What it does: holds a hollow rubber bumper on the front of a driverless truck.

- It sits on a flat steel facet, 421 mm wide and 5 thick. The facets on either side turn back by 21.25° and carry rails of their own; the joints should close.
- The facet has three M4 threads in a level row, one at its centre and one 170 mm to either side.
- The bumper's foot has a neck 14.6 mm wide and 2 deep, then a barb 16.6 wide and 3 deep that ends 5 mm off the facet. The bumper's body rests 10 mm off the facet, and its sides reach back over the rail, 26.6 apart.
- A cable bushing, 8.8 mm across, stands 3 mm out of the facet 110 mm right of centre.
- Pushed against an obstacle, the truck presses with up to 1.5 kN.
- Dry hall floor, 120 a year.

The bumper's foot asks for a C-shaped channel, the same along its whole length, so the rail is sawn from aluminium profile and drilled.

The section is 26 mm high, inside the bumper's 26.6, and 10 deep, so the rubber body rests on the lips. The mouth is 15 mm wide: the 14.6 neck passes, and the 16.6 barb catches behind lips 2 mm thick.

The back is 420.4 mm long, which leaves 0.3 at each end of the facet. Both ends are mitred at 10.6°, half the angle between facets, so that neighbouring rails meet face to face.

Three 4.5 mm holes take M4 button screws. Their heads end 4.2 mm off the facet, under the barb at 5. A 10 mm hole clears the bushing. A push on the bumper lands on the lips and goes through the rail's walls into the steel behind. If the rubber spreads 1.5 kN over 50 mm, each lip takes 15 N per mm. Even at the lip's edge, 4.5 mm from the middle of the wall, that bends a 2 mm wall to 101 MPa, and the thrust adds 8. Aluminium 6063-T6 yields at about 170, so 2 mm is enough.

CAD program (build123d, mm):

```python
"""Front rail."""

import math
from build123d import *

HALF_WIDTH = 395
FACET = 215
SWEEP = 70
SKIN = 1.5
HOUSING_GAP = 1.5
INSIDE = HALF_WIDTH - SKIN - HOUSING_GAP
REAR = 380  # where the bent steel behind the rails ends, back from the truck's front
SKIRT_FACET = 210.5
BUMPER_HIGH = 38
RAIL_HIGH = 26
RAIL_OUT = 10
RAIL_WALL = 2
RAIL_MOUTH = 15
RAIL_GAP = 0.6
FRONT_RAIL_SCREWS = (-170, 0, 170)
BUMPER_WALL = 3
BUMPER_LEAD_X = 110
LEAD_HOLE_D = 8
CLEARANCE = {3: 3.4, 4: 4.5, 5: 5.5, 6: 6.6, 8: 9, 10: 11}


def mirrored(half):
    """The right half of an outline, followed by the left."""
    return [*half, *((-x, *rest) for x, *rest in reversed(half))]


FACET_ANGLE = math.degrees(math.atan2(SWEEP, HALF_WIDTH - FACET))
SKIRT_PLAN = mirrored([(-INSIDE, REAR), (-INSIDE, SKIN + (INSIDE - SKIRT_FACET) * math.tan(math.radians(FACET_ANGLE))), (-SKIRT_FACET, SKIN)])
FRONT_RAIL = 2 * SKIRT_PLAN[3][0]


def outline(*points):
    """A polygon; a third number rounds that corner."""
    with BuildSketch() as sketch:
        Polygon(*(p[:2] for p in points), align=None)
        for p in points:
            if len(p) > 2:
                fillet(sketch.vertices().sort_by_distance(p[:2])[0], p[2])
    return sketch.sketch


def rail_section():
    """C-rail of the bumper: x across, y outward."""
    half, inner = RAIL_HIGH / 2, RAIL_HIGH / 2 - RAIL_WALL
    lip = RAIL_OUT - RAIL_WALL
    return outline(*mirrored([(inner, RAIL_WALL), (inner, lip), (RAIL_MOUTH / 2, lip), (RAIL_MOUTH / 2, RAIL_OUT), (half, RAIL_OUT), (half, 0)]))


MITRE = FACET_ANGLE / 2
section = rail_section()
length = FRONT_RAIL - RAIL_GAP
ends = (MITRE, MITRE)
holes = [(BUMPER_LEAD_X, LEAD_HOLE_D + 2), *((x, CLEARANCE[4]) for x in FRONT_RAIL_SCREWS)]

grow = [40 * math.tan(math.radians(angle)) for angle in ends]
with BuildPart() as profile:
    extrude(Plane.YZ * section, length, both=True)
    extrude(Plane.XZ * outline((-length / 2, 0), (length / 2, 0), (length / 2 + grow[1], 40), (-length / 2 - grow[0], 40)), BUMPER_HIGH, both=True, mode=Mode.INTERSECT)
    for x, d in holes:
        with Locations((x, 0)):
            Hole(d / 2, RAIL_OUT + BUMPER_WALL + 1)

result = profile.part
```
